On a wafer lift, the upright slider needs a small table on its top end to carry the platen's bearing post. Datum: the platen's axis, with x to the right and y away from the operator.

The slider's top face lies in front of the axis, from y = −14.5 to −0.3, and is 60 mm wide up to y = −6, then about 40 mm. It has M4 threads, 11 mm deep, at (−14, −8), (0, −10.5) and (14, −8). The post has a flat flange, 60 mm square, which covers the table; its M4 screws come from above at x = ±25, y = ±25 and reach 5.2 mm below the flange.

Behind the slider stands a fixed column. At the bottom of the stroke its top is only 1 mm below the slider's top face, so nothing may hang under the table there.

The platen's rim is 103 mm from the axis and must bear a push of 30 N. Clean room, 15 to 35 °C. One per instrument, 200 a year.

The slider's screws lie beneath the post, so they can't pass through it. The table solves this: it is screwed to the slider first, and then takes the post on threads further out.

It is a plate 60 mm square and 7 mm thick, milled from aluminium 6061-T6 flat bar and anodised. Behind the slider it overhangs. A push on the far rim bends it there with 30 N x 103 mm = 3.1 N m; on 60 x 7 mm that is 6.3 MPa, even without help from the post's flange.

Three M4 screws go down into the slider. They are countersunk, because the flange has to lie flat over them. A push on the near rim tries to lift them with less than 200 N each.

The four M4 threads at the corners go right through. The post's screws use 5.2 of their 7 mm, so no end comes out below. The underside is plain and passes over the column.

The part in FreeCAD (millimetres):

```python
"""Lift table."""

import FreeCAD as App
import Part
from FreeCAD import Vector

TABLE_W, TABLE_T, TABLE_HOLE = 60, 7, 25
SLIDER_HOLES = [(-14, -8), (0, -10.5), (14, -8)]
CLEAR = {2: 2.4, 2.5: 2.9, 3: 3.4, 4: 4.5, 5: 5.5, 8: 9}
SUNK_HEAD = 2.24  # ISO 10642, times the thread
DOWN = Vector(0, 0, -1)
BOTH = (-1, 1)


def four(x, y, z=0):
    return [Vector(i * x, j * y, z) for i in BOTH for j in BOTH]


def drill(places, d, depth):
    return [Part.makeCylinder(d / 2, depth, p, DOWN) for p in places]


def countersink(places, m, depth):
    heads = [
        Part.makeCone(SUNK_HEAD * m / 2, m / 2, (SUNK_HEAD - 1) * m / 2, p, DOWN)
        for p in places
    ]
    return drill(places, CLEAR[m], depth) + heads


table = Part.makeBox(TABLE_W, TABLE_W, TABLE_T, Vector(-TABLE_W / 2, -TABLE_W / 2, 0))
holes = countersink([Vector(x, y, TABLE_T) for x, y in SLIDER_HOLES], 4, TABLE_T)
holes += drill(four(TABLE_HOLE, TABLE_HOLE, TABLE_T), 4, TABLE_T)
for hole in holes:
    table = table.cut(hole)

result = table.removeSplitter()
Part.show(result)
```
